On a slope mower, the cranks that raise the cutting deck turn on headed 12 mm pins held in the chassis side. This part holds one such pin. It goes through 25 mm holes in both 3 mm walls of a tube that is 25 mm wide. A rubber track runs 5 mm outside the tube's outer face, so nothing may stand out there; the pin's head is 20 mm across and 4 mm high. Inside, the crank's 34 mm long hub begins 36 mm from that outer face and needs a little end play. The pin carries up to 1,500 N at the hub's middle, at slow swinging motion, in dirt and wet. A year's output takes 1,200.

The load hangs outside its support, so the pin needs a long bore. A sleeve 35.5 mm long fills the tube, stands 10.5 mm out on the inner side and leaves 0.5 mm of end play to the crank's hub. Its bore of 12.3 mm lets the pin slide in.

On the tube's face the head would leave only 1 mm to the track, which wanders sideways by more than that, so the outer end has a counterbore 20.5 mm across and 4.5 mm deep, which sinks it fully. A wall of 2.15 mm remains around it.

Of the bore, 31 mm guides the pin. With 1,500 N acting 17.5 mm beyond the boss, the edge pressure is about 30 MPa, which is moderate for a slow steel joint.

The outside is 24.8 mm, so that it slips through both walls of the tube before it is welded. S235 bar welds well, and the whole shape is round, so it is turned, drilled and counterbored on a lathe.

The part in build123d (millimetres):

```python
"""Pivot boss. z = 0 is its inner end, toward the crank's hub; the counterbored end lies flush with the tube's outer face."""

from build123d import *

SIDE_Y = 490
LINK_Y = 437
PIN_HOLE = 12.3
CRANK_HUB_L = 34
BOSS_HOLE, HEAD_SEAT = 25, (20.5, 4.5)  # the pivot pins' heads are sunk, clear of the track
BOSS_L = SIDE_Y - LINK_Y - CRANK_HUB_L / 2 - 0.5


def outline(points, radius=0, plane=Plane.XY):
    with BuildSketch(plane) as sketch:
        with BuildLine():
            FilletPolyline(*points, radius=radius, close=True) if radius else Polyline(*points, close=True)
        make_face()
    return sketch.sketch


def turned(profile, mode=Mode.ADD, at=Location()):
    """Revolves a closed list of (diameter, z)."""
    revolve(at * outline([(d / 2, z) for d, z in profile], plane=Plane.XZ), Axis(at), mode=mode)


def sleeve_profile(outside, bore, length, edge=0.5):
    return [(bore, 0), (outside - 2 * edge, 0), (outside, edge), (outside, length - edge), (outside - 2 * edge, length), (bore, length)]


PIVOT_BOSS = [*sleeve_profile(BOSS_HOLE - 0.2, PIN_HOLE, BOSS_L)[:-1], (HEAD_SEAT[0], BOSS_L), (HEAD_SEAT[0], BOSS_L - HEAD_SEAT[1]), (PIN_HOLE, BOSS_L - HEAD_SEAT[1])]

with BuildPart() as part:
    turned(PIVOT_BOSS)

result = part.part
```
